When a user plugs a keypad into a drive, its metal back must touch earth. An M3 screw on the control board already leads to earth, and this part bridges the gap from there to the keypad.

Measured from the screw's axis, on the board's front face:
- the screw's head is 5.6 mm across and clamps the part to the board;
- the keypad rests on a plastic floor, 5.3 mm over the board and 1.5 mm thick;
- the floor has a window of 5.7 x 17.8 mm, centred on the screw, through which the part is fitted;
- the keypad may slide a little along the window's length as it is hooked in, and must not snag;
- contact has to last through many pluggings, in 20,000 drives a year.

Contact over many pluggings asks for a spring metal that conducts, so I take phosphor bronze in hard temper, 0.15 mm thick and tinned. It is blanked and pierced in one stroke and then bent across the grain.

The foot lies under the screw's head and has a 3.2 mm hole. From each end of it a leg leans out past the head to a rounded crest, about 5.6 mm over the board. The crests stand 0.3 mm proud of the floor, so the keypad presses both down a little. Two crests give two contacts.

Strip of 0.3 mm with steep legs, SPRING_CREST at (4.4, 6), is too stiff for this. To press a crest down by 0.29 mm then takes about 40 N, even without friction, and bends the root of its leg to over 1,000 MPa, while hard phosphor bronze yields at about 550 MPa, so the spring would take a set at the first plugging. Steep legs have a second fault: a crest has to slide outward as it sinks, and once its friction on the keypad passes about 0.35 it sticks, and the leg stands like a strut. Thinner strip alone doesn't cure that.

So the strip is only 0.15 mm thick, and its legs lean well out, with SPRING_CREST at (7, 6.4). Each crest presses with about 1.4 N without friction and 5 N at a friction of 0.5, and its leg bears about 300 MPa at most.

Beyond each crest the strip slopes down and outward, to tips 3.2 mm over the board. These lie below the floor, and only the rounded crests stand above it, so a sliding keypad meets a curve and no edge. The spring is 5.4 mm wide; with 0.15 mm a side, the window keeps it straight while the screw is tightened.

CAD program (build123d, mm):

```python
"""Earth spring. Earths a keypad that is plugged into the bay."""

import math
from build123d import *

DRAFT = 1
HALF = 90
SEAM = -77
BOARD_HOLE = {3: 3.2, 4: 4.3, 5: 5.3}
SPRING_WIDE, SPRING_LONG, SPRING_THICK, SPRING_BEND = 5.4, 16.4, 0.15, 0.6
SPRING_FOOT = 6.6
SPRING_CREST = (7, 6.4)                     # so far out that the leg bends under the keypad, and doesn't stand like a strut
SPRING_TIP = 3.2


def lean(depth, angle=DRAFT):
    return abs(depth) * math.tan(math.radians(angle))


def outline(*corners):
    """A polygon through corners (u, v) or (u, v, radius)."""
    places, runs = [Vector(corner[:2]) for corner in corners], []
    for k, (here, corner) in enumerate(zip(places, corners)):
        radius = corner[2] if len(corner) > 2 else 0
        back, on = (places[k - 1] - here).normalized(), (places[(k + 1) % len(places)] - here).normalized()
        half = math.radians(back.get_angle(on)) / 2
        reach, crown = radius / math.tan(half), radius / math.sin(half) - radius
        runs.append([here + back * reach, here + (back + on).normalized() * crown, here + on * reach] if radius else [here])
    with BuildLine() as edge:
        for run, following in zip(runs, runs[1:] + runs[:1]):
            if len(run) > 1:
                ThreePointArc(*run)
            if run[-1] != following[0]:
                Line(run[-1], following[0])
    return Face(edge.wire())


def strip(line, thick, radius):
    """The section of bent sheet, from its middle line and its inner bend radius."""
    flanks, places = {-1: [], 1: []}, [Vector(*p) for p in line]
    for k, here in enumerate(places):
        come = (here - places[k - 1] if k else places[1] - here).normalized()
        go = (places[k + 1] - here).normalized() if k + 1 < len(places) else come
        across, turn = Vector(-come.Y - go.Y, come.X + go.X) / (1 + come.dot(go)), come.cross(go).Z
        for side, flank in flanks.items():
            p = here + across * (side * thick / 2)
            flank.append((p.X, p.Y, 0 if abs(turn) < 1e-6 else radius if turn * side > 0 else radius + thick))
    return outline(*flanks[1], *flanks[-1][::-1])


def flank(y):
    """Half the width of the drive's housing at the depth y; the spring doesn't use it."""
    return HALF - lean(y - SEAM)


def spring_line():
    half = [(SPRING_FOOT / 2, SPRING_THICK / 2), SPRING_CREST, (SPRING_LONG / 2, SPRING_TIP)]
    return [(-v, w) for v, w in half[::-1]] + half


with BuildPart() as spring:
    with BuildSketch(Plane.YZ):
        add(strip(spring_line(), SPRING_THICK, SPRING_BEND))
    extrude(amount=SPRING_WIDE / 2, both=True)
    Hole(BOARD_HOLE[3] / 2)

result = spring.part
```
